A vertical pinion shaft in a tool magazine turns at 144 rpm and has two equal gaps to fill, so that its bearings and coupling keep their places. Counting upward from the top of the lower bearing, the first gap runs from 0 to 46 mm, up to the second bearing, and the other from 56 to 102 mm, up to the flat end of a 28 mm coupling. The shaft is at most 17.01 mm in diameter there, the bearings' inner rings are 22.8 mm across, and the standing parts around have bores of 30 mm at the first gap and 27 mm at the second; the pinion pushes upward with 23 N, the space is enclosed, and 600 pieces are needed a year.

Since both gaps are 46 mm, one piece serves both and can't be fitted in the wrong place. It is a plain tube, turned from S235, with its two ends square to the bore; a tilted end would press the inner rings askew.

The bore is 17.5 mm. It passes the ground bearing seats with 0.25 mm to spare all round, so it drops on by hand and needs no close tolerance.

The outside is 22 mm, just under the inner ring's 22.8 mm. The tube therefore turns with the ring and never touches the seal or the outer ring. It also keeps 2.5 mm from the tighter of the two bores around it.

That leaves a wall of 2.25 mm and an end face of 140 mm². The pinion's push gives 23 / 140 = 0.2 MPa, so neither better steel nor hardening would help.

CAD program (CadQuery, mm):

```python
"""Drive spacer."""

import cadquery as cq

SPACER_L = 46
DRIVE_SPACER = (22, 17.5, SPACER_L)


def tube(outside, bore, length):
    return cq.Workplane("XY").circle(outside / 2).circle(bore / 2).extrude(length)


result = tube(*DRIVE_SPACER)
```
